Each undriven front wheel of a robot car turns on one of these, so 4,000 are needed yearly. It runs in two ball bearings of 5 mm bore whose outer faces are 15.5 mm apart; their inner rings are 6.6 mm in outside diameter. Outboard it carries a wheel coupling with a 6 mm bore 10.5 mm deep, locked by an M3 set screw 6.5 mm from the coupling's mouth. The wheel's middle is 21 mm from the middle of the outer bearing, and brings 7.5 N of weight, up to 6 N sideways at 32.5 mm radius, and up to 27 N fore or aft when it meets an obstacle. It must come out for repair, in dry rooms.

I turn it from free-cutting steel and zinc plate it. Weight and side force (353 N mm) and the obstacle (27 x 21 = 567) combine to 668 N mm, or 55 MPa on the 4.98 mm journal, well within this steel.

A collar 1 mm thick stops against the outer bearing. It is 6.6 mm in diameter, the same as the inner ring, so it can't rub on the shield, and it holds the coupling clear of the bearing too. At the inner end a 3.2 mm groove takes an E-clip, with 0.3 mm of end play: the groove begins 0.2 mm beyond the bearing, and at 0.7 mm wide it leaves the 0.6 mm clip another 0.1 mm. The groove lies beyond the inner bearing, where the wheel's load no longer bends the axle, and the clip lets the axle be drawn out for repair.

The stub is 5.97 mm in diameter and 10 mm long, just short of the coupling's bore. A flat 8 mm long is milled from its tip, so the set screw has a face to lock on and its burr can't jam the coupling.

The model, in CadQuery:

```python
"""Stub axle. The collar bears on the outer bearing, at z = 0."""

import cadquery as cq

LEAD_IN = 0.3

SHAFT_D = 6
SHAFT_FLAT = 2.5
SHAFT_FLAT_L = 8
BEARING_BORE = 5
BARREL_FROM = -3.5
BARREL_TO = 12
JOURNAL_D, COLLAR_D, COLLAR_L, STUB_D, STUB_L, END_PLAY = BEARING_BORE - 0.02, 6.6, 1, SHAFT_D - 0.03, 10, 0.2
CLIP_GROOVE_D = 3.2
CLIP_GROOVE_W = 0.7
CLIP_LAND = 1
GROOVE_Z = BARREL_FROM - BARREL_TO - END_PLAY  # the clip groove's outboard wall, from the collar
AXLE_FOOT = GROOVE_Z - CLIP_GROOVE_W - CLIP_LAND
AXLE_TIP = COLLAR_L + STUB_L

journal, groove, stub = JOURNAL_D / 2, CLIP_GROOVE_D / 2, STUB_D / 2
axle = (
    cq.Workplane("XZ")
    .polyline([
        (0, AXLE_FOOT),
        (journal - LEAD_IN, AXLE_FOOT),
        (journal, AXLE_FOOT + LEAD_IN),
        (journal, GROOVE_Z - CLIP_GROOVE_W),
        (groove, GROOVE_Z - CLIP_GROOVE_W),
        (groove, GROOVE_Z),
        (journal, GROOVE_Z),
        (journal, 0),
        (COLLAR_D / 2, 0),
        (COLLAR_D / 2, COLLAR_L),
        (stub, COLLAR_L),
        (stub, AXLE_TIP - LEAD_IN),
        (stub - LEAD_IN, AXLE_TIP),
        (0, AXLE_TIP),
    ])
    .close()
    .revolve(360, (0, 0), (0, 1))
)
flat = (
    cq.Workplane("XY", origin=(-SHAFT_FLAT - SHAFT_D / 2, 0, AXLE_TIP))
    .rect(SHAFT_D, SHAFT_D)
    .extrude(-SHAFT_FLAT_L)
)

result = axle.cut(flat)
```
